Two swinging jaws, their links and a sliding crosshead live in this lower half of a gripper's body. Datum: centre of the joint face on top, z up, x across the jaws, front at −y.

- Jaws 13.9 mm wide, in the middle, swinging outward 90° from straight down about x = ±22, z = −22.5.
- Their 6 mm shafts run in bushes 7 mm outside, 10 mm of bearing room each side; the rear bush has a flange of 7.8 × 1. The front bush needs a stop.
- Each bush pushes outward with 1.0 kN.
- Crosshead: 21.95 mm round, guided along z.
- Guide bush collar 31.3 × 1.45, underside at −7.7; above it a 31.45 mm register.
- Stop cap 26 × 28 mm, face at −40.06, four M2.5 at (±9.5, ±10.5), pulled off with 2.8 kN.
- M4 at (±23, ±13); 3 mm dowels at x = ±22.
- Front: M2.5 at x = ±17, z = −3.15 and −8.85.
- Back: key access at z = −9.9.
- Section at most 60 × 38 mm. 1,000 yearly.

A high load sits close to an edge: each shaft presses outward, 5 mm from the side face. A 7 mm seat leaves a strip of 1.5 mm. As a clamped beam of 7 mm span and 9.1 mm width it sees about 170 MPa, which asks for 7075-T6. The part is milled from bar and hard anodised.

A 14 mm slot gives the jaws 0.1 mm of side play and leaves two walls of 10 mm in a 34 mm depth. A 22 mm bore down the middle survives as arcs in both walls, and these guide the crosshead. The slot stops 6 mm below the joint face, so a web on either side of the guide bush's seat ties the walls together.

In front, the bush seats end at a 0.8 mm lip with a 6.3 mm hole: it stops the bush and lets the shaft out. Behind, a 1 mm recess takes the flange. The stop cap lies 1.44 mm deep in the jaw end, which puts its face at the right height. Vent holes under the dowels let air out during pressing.

The model, in CadQuery:

```python
"""Jaw housing."""

import math
import cadquery as cq

WIDTH, DEPTH = 54, 34
FORK_H = 41.5
Z_JOINT = 58
EDGE, BURR, LEAD = 0.3, 0.15, 0.5  # chamfers: on edges and seats; at threads and plain holes; where a seal or slide enters
PITCH = {2.5: 0.45, 3: 0.5, 4: 0.7, 5: 0.8, 7: 0.75}  # ISO 261: coarse threads, and M7 fine
HOUSING_SCREW_X, HOUSING_SCREW_Y = 23, 13
HOUSING_THREAD = 9.5
HOUSING_DRILLED = 12
DOWEL_D = 3
DOWEL_X = 22
DOWEL_SEAT = DOWEL_D - 0.02
DOWEL_HOLE_H = 5
DOWEL_VENT_D = 2
SLOT_W, SLOT_WEB, SLOT_R = 14, 6, 1
GUIDE_D = 22  # its arcs in both walls guide the crosshead
COLLAR_SEAT_D = 31.5
COLLAR_SEAT_H = 7.7
KEY_HOLE_D = 2.5  # in the back, in line with the lock screw when the jaws are closed
PIVOT_X, PIVOT_DROP = 22, 22.5
Z_PIVOT = Z_JOINT - PIVOT_DROP
WALL = (DEPTH - SLOT_W) / 2
BRACKET_SCREW_X = 17
BRACKET_SCREW_PITCH = 5.7
BRACKET_THREAD, BRACKET_DRILLED = 6.3, 7.8
BEARING_OD = 7
LIP_D, LIP_T = 6.3, 0.8
RIM_SEAT_D = 8
RIM_T = 1
OVERCLOSE, OPENING = 2, 90
CRANK_R, CRANK_ANGLE = 9.5, 114
LINK_L = 12.55
PIN_X = 6


def toggle(opening):
    """At this jaw angle: the height of the crosshead's pins over the pivots, and the link's slope."""
    crank = math.radians(CRANK_ANGLE + opening)
    slope = math.acos((PIVOT_X + CRANK_R * math.cos(crank) - PIN_X) / LINK_L)
    return CRANK_R * math.sin(crank) - LINK_L * math.sin(slope), math.degrees(slope)


PIN_RISE = toggle(-OVERCLOSE)[0]
Z_PINS = Z_PIVOT + PIN_RISE
STROKE = PIN_RISE - toggle(OPENING)[0]
CROSSHEAD_FOOT = 3.5
LOCK_Z = 5.4
KEY_HOLE_Z = round(Z_PINS + LOCK_Z - Z_JOINT, 1)
CAP_L = 26
CAP_W = 28
CAP_R = 3.5
CAP_PLAY = 0.2
STOP_SCREW_X = CAP_L / 2 - CAP_R
STOP_SCREW_Y = CAP_W / 2 - CAP_R
CAP_SEAT = round(Z_PINS - STROKE - CROSSHEAD_FOOT - Z_JOINT + FORK_H, 2)
BRACKET_W = 12
BRACKET_SCREW_Z = [-BRACKET_W / 2 + way * BRACKET_SCREW_PITCH / 2 for way in (1, -1)]
TOP = cq.Workplane("XY")
FRONT = cq.Workplane("XZ", origin=(0, -DEPTH / 2, 0))
BACK = cq.Workplane(cq.Plane(origin=(0, DEPTH / 2, 0), xDir=(-1, 0, 0), normal=(0, 1, 0)))
UNDER = cq.Workplane(cq.Plane(origin=(0, 0, 0), xDir=(1, 0, 0), normal=(0, 0, -1)))


def grid(x, *ys):
    """Points at both sides of the middle, at each of these heights."""
    return [(side * x, y) for y in ys for side in (-1, 1)]


def plain_hole(body, plane, points, d, depth):
    """A hole at each of the points."""
    return body.copyWorkplane(plane).pushPoints(points).hole(d, depth)


def sunk_hole(body, plane, points, d, depth, edge=EDGE):
    """A hole with a chamfered mouth, at each of the points."""
    return body.copyWorkplane(plane).pushPoints(points).cskHole(d, d + 2 * edge, 90, depth)


def tapped_hole(body, plane, points, size, thread, drilled):
    """A thread at its major diameter, and the core hole under it."""
    body = sunk_hole(body, plane, points, size, thread, BURR)
    return plain_hole(body, plane, points, size - PITCH[size], drilled)


def cap_outline(play):
    """The stop cap's outline, with this play around it."""
    return cq.Sketch().rect(CAP_L + 2 * play, CAP_W + 2 * play).vertices().fillet(CAP_R + play)


housing = (
    cq.Workplane("XY")
    .box(WIDTH, DEPTH, FORK_H)
    .translate((0, 0, -FORK_H / 2))
    .edges("|Y")
    .chamfer(EDGE)
    .faces("|Y")
    .edges()
    .chamfer(EDGE)
)

# jaw slot
slot = (
    cq.Workplane("XY")
    .box(2 * WIDTH, SLOT_W, FORK_H)
    .edges("|X")
    .fillet(SLOT_R)
    .translate((0, 0, -SLOT_WEB - FORK_H / 2))
)
slot_mouth = (
    cq.Workplane("YZ")
    .polyline([
        (-SLOT_W / 2 - EDGE, -FORK_H),
        (SLOT_W / 2 + EDGE, -FORK_H),
        (SLOT_W / 2, -FORK_H + EDGE),
        (-SLOT_W / 2, -FORK_H + EDGE),
    ])
    .close()
    .extrude(WIDTH, both=True)
)
housing = housing.cut(slot).cut(slot_mouth)

housing = sunk_hole(housing, TOP, [(0, 0)], COLLAR_SEAT_D, COLLAR_SEAT_H)
housing = plain_hole(housing, TOP, [(0, 0)], GUIDE_D, FORK_H)

# seat of the stop cap
foot = (0, 0, -FORK_H)
cap_seat = cq.Workplane("XY", origin=foot).placeSketch(cap_outline(CAP_PLAY)).extrude(CAP_SEAT)
cap_mouth = cq.Workplane("XY", origin=foot).placeSketch(cap_outline(CAP_PLAY + EDGE)).extrude(EDGE, taper=45)
housing = housing.cut(cap_seat).cut(cap_mouth)

seat_floor = UNDER.workplane(offset=FORK_H - CAP_SEAT)
housing = sunk_hole(housing, seat_floor, [(0, 0)], GUIDE_D, 1, LEAD)
stop_screws = grid(STOP_SCREW_X, -STOP_SCREW_Y, STOP_SCREW_Y)
housing = tapped_hole(housing, seat_floor, stop_screws, 2.5, BRACKET_THREAD, BRACKET_DRILLED)

housing_screws = grid(HOUSING_SCREW_X, -HOUSING_SCREW_Y, HOUSING_SCREW_Y)
housing = tapped_hole(housing, TOP, housing_screws, 4, HOUSING_THREAD, HOUSING_DRILLED)
dowels = grid(DOWEL_X, 0)
housing = sunk_hole(housing, TOP, dowels, DOWEL_SEAT, DOWEL_HOLE_H)
housing = plain_hole(housing, TOP, dowels, DOWEL_VENT_D, SLOT_WEB)

pivots = grid(PIVOT_X, -PIVOT_DROP)
housing = sunk_hole(housing, FRONT, pivots, LIP_D, WALL)
housing = plain_hole(housing, BACK, pivots, RIM_SEAT_D, RIM_T)
rim_floor = BACK.workplane(offset=-RIM_T)
housing = sunk_hole(housing, rim_floor, pivots, BEARING_OD, DEPTH - RIM_T - LIP_T, BURR)
housing = sunk_hole(housing, BACK, [(0, KEY_HOLE_Z)], KEY_HOLE_D, DEPTH / 2)
bracket_screws = grid(BRACKET_SCREW_X, *BRACKET_SCREW_Z)
housing = tapped_hole(housing, FRONT, bracket_screws, 2.5, BRACKET_THREAD, BRACKET_DRILLED)

result = housing
```
